Linemen must see from a stick's length that a black rubber connector is the type that may be pulled under load. Design the ring that marks it.

It sits on a raised seat round the connector's cable leg: 54 mm across, 11 mm wide, with the leg about 50 mm across on either side. From the seat's middle there is 8 mm of free length each way before other features begin. The ring goes on over the cable end, past a body of no greater girth than the seat, and must stay put without attention through flooding, sun and handling. It may stand up to 3 mm above the seat. It carries no load but its own grip. 200,000 a year.

White shows best against black rubber. The ring has to stretch over the seat and then hold, so it is injection moulded in white TPU, which is soft enough to strip from its core.

The bore is 52.8 mm on a 54 mm seat, a stretch of about 2%, and this alone holds it. At 14 mm wide it overhangs the 11 mm seat by 1.5 mm at each end. The overhang can relax inwards past the seat's edges, which resists creeping sideways. That still leaves 1 mm free at each side.

The wall is an even 2.1 mm. It hardly thins when the ring is stretched over the seat, so the outside then stands about 2 mm above the seat, within the 3 mm allowed. The outer edges are rounded.

The part in CadQuery (millimetres):

```python
"""Band."""

import cadquery as cq

LAND_R = 27
BAND_W = 14
BAND_T = 1.5
BAND_STRETCH = 0.6  # a side

bore, outside = LAND_R - BAND_STRETCH, LAND_R + BAND_T

result = (
    cq.Workplane("YZ")
    .workplane(offset=-BAND_W / 2)
    .circle(outside)
    .circle(bore)
    .extrude(BAND_W)
    .edges(cq.selectors.RadiusNthSelector(-1))
    .fillet(0.5)
)
```
